- Carries all the mains equipment of a capacitor bank, and goes into its box fully wired.
- Datum: the box's middle; depths forward from the mounting face.
- Passes an opening 378 × 278. Corner plates fill it beyond x ±169 where v is beyond ±119.
- Box: four M6 studs at x ±176, v 106 and -98; floor 6.9 behind the face.
- Two 35 mm rails: M4 screws at x -164 and -114, v 55 and -63.
- Shield posts, M4 × 6 thread: (-179, 88), (-156, 126), (178, 36), (178, 88).
- Circuit board, M3: steel standoffs at v 131, x -67, -24, 51, 126; nylon spacers at (-67, 30.5) and v 51, x -24, 51, 126.
- Nine upright capacitors, M8 base studs, bases at v -116. Depth 33: x -46, 38, 122 (0.32 kg each). Depth 83: x -67, 17, 101 (0.09 kg) and -25, 59, 143 (0.16 kg). Cans must be earthed.
- Sensor cable tied at x -103, v 10 and 92.
- 1,000 a year.

One sheet does both jobs: a plate 372 mm wide for the flat equipment, and a shelf 254 × 98 mm folded forward for the cans. Their weight puts 0.93 N·m on the fold, about 6 MPa in 1.9 mm sheet.

Galvanised steel is left bare, so the can studs in their 9 mm holes earth themselves. It is turret punched, then folded once on the brake.

The M4 holes have collars drawn 1.5 mm out of the back. That gives 3.4 mm of thread, nearly five turns, where the plain sheet gives under three. The collars stay 3.5 mm off the floor. The steel standoffs press into 4.2 mm holes, and the nylon spacers screw into tapped M3. The standoffs' makers ask 6 mm from their centres to the sheet's edge, so the plate's top edge is at v 137, which clears the opening by 2 mm. An edge at v 136 would leave only 5 mm, and might bulge and grip them less.

The upper corners are notched 20 mm to pass the corner plates. Two lanced bridges stand up from the face, with 1.6 mm beneath for a cable tie.

The model, in CadQuery:

```python
"""Chassis. Mounting plate, face on z = 0, with the capacitor shelf folded forward."""

import cadquery as cq

DEPTH = 120
SHEET = 1.21
CLINCH_M3 = 4.2
CLEAR_M6 = 6.6
PLATE_W, PLATE_TOP, PLATE_FOOT, PLATE_T, PLATE_R, NOTCH = 372, 137, -108, 1.9, 2, 20
PLATE_STUDS = (352, 204, 0, 4)  # across, up, and their middle
PLATE_GAP, COLLAR = 5, 1.5
SHELF_X, SHELF_V, SHELF_DEEP, CAN_HOLE = (-88, 166), -116, 98, 9
RAIL_X = -139
RAIL_SLOTS = 25
TERMINAL_V = -63
BREAKER_V = 55
BRIDGE, BRIDGE_X, BRIDGE_V = (20, 4, 3.5), -103, (10, 92)  # cable tie bridges
RELAY_AT = (39, 67)
STEP_X = [-82 + 75 * phase + 21.5 * step for phase in range(3) for step in range(3)]
LOGIC_HOLES, MAINS_HOLES = [[(-106, first), *[(x - 2.5, v) for x in STEP_X[1::3]]] for first, v in ((64, 64), (-36.5, -16))]
PHASE_X = (-46, 38, 122)
CANS = {"Small capacitor": (18, 35, 75, -21, 29),  # microfarads, diameter, length, x from its phase, distance back from the front of the box's cover
        "Large capacitor": (75, 60, 100, 0, 79),
        "Medium capacitor": (36, 40, 100, 21, 29)}
POSTS = [(-179, 88), (-156, 126), (178, 36), (178, 88)]
FLOOR_Y = DEPTH - SHEET
PLATE_Y = FLOOR_Y - PLATE_GAP - PLATE_T


def grid(across, up, x=0, v=0):
    return [(x + i * across / 2, v + j * up / 2) for i in (-1, 1) for j in (-1, 1)]


RAIL_SCREWS = [(RAIL_X + s * RAIL_SLOTS, v) for v in (TERMINAL_V, BREAKER_V) for s in (-1, 1)]
STANDOFFS, NYLON_SPACERS = [[(RELAY_AT[0] + x, RELAY_AT[1] + v) for x, v in holes] for holes in (LOGIC_HOLES, MAINS_HOLES)]
CAN_PLACES = {name: [(x + dx, y) for x in PHASE_X] for name, (*_, dx, y) in CANS.items()}

long, wide, high = BRIDGE
side = PLATE_W / 2
chassis = (
    cq.Workplane("XY")
    .polyline([
        (-side, PLATE_FOOT), (side, PLATE_FOOT),
        (side, PLATE_TOP - NOTCH), (side - NOTCH, PLATE_TOP - NOTCH), (side - NOTCH, PLATE_TOP),  # past the corner tabs
        (NOTCH - side, PLATE_TOP), (NOTCH - side, PLATE_TOP - NOTCH), (-side, PLATE_TOP - NOTCH),
    ])
    .close()
    .extrude(-PLATE_T)
    .pushPoints(grid(*PLATE_STUDS)).hole(CLEAR_M6)
    .pushPoints(STANDOFFS).hole(CLINCH_M3)
    .pushPoints([(BRIDGE_X, v) for v in BRIDGE_V]).rect(wide, long).cutBlind(-PLATE_T)
)

hump = [(-long / 2, 0), (high - long / 2, high), (long / 2 - high, high), (long / 2, 0)]
for v in BRIDGE_V:
    bridge = (
        cq.Workplane("YZ", origin=(BRIDGE_X, v, 0))
        .polyline([(y, z - PLATE_T) for y, z in hump] + hump[::-1])
        .close()
        .extrude(wide / 2, both=True)
    )
    chassis = chassis.union(bridge)

shelf = (
    cq.Workplane("YZ", origin=(SHELF_X[0], 0, 0))
    .moveTo(PLATE_FOOT, 0)
    .lineTo(SHELF_V + PLATE_R, 0)
    .tangentArcPoint((-PLATE_R, PLATE_R))
    .lineTo(SHELF_V, SHELF_DEEP)
    .lineTo(SHELF_V - PLATE_T, SHELF_DEEP)
    .lineTo(SHELF_V - PLATE_T, PLATE_R)
    .tangentArcPoint((PLATE_R + PLATE_T, -PLATE_R - PLATE_T))
    .lineTo(PLATE_FOOT, -PLATE_T)
    .close()
    .extrude(SHELF_X[1] - SHELF_X[0])
)
can_holes = (
    cq.Workplane("XZ", origin=(0, SHELF_V, 0))
    .pushPoints([(x, PLATE_Y - y) for places in CAN_PLACES.values() for x, y in places])
    .circle(CAN_HOLE / 2)
    .extrude(PLATE_T)
)
chassis = chassis.union(shelf).cut(can_holes)

collars = (
    cq.Workplane("XY")
    .pushPoints(RAIL_SCREWS + POSTS)
    .circle((4 + PLATE_T) / 2)
    .extrude(-PLATE_T - COLLAR)
)
result = (
    cq.Workplane("XY")
    .add(chassis.union(collars).val())
    .pushPoints(RAIL_SCREWS + POSTS).hole(4)  # collars, tapped M4
    .pushPoints(NYLON_SPACERS).hole(3)  # tapped M3
)
```
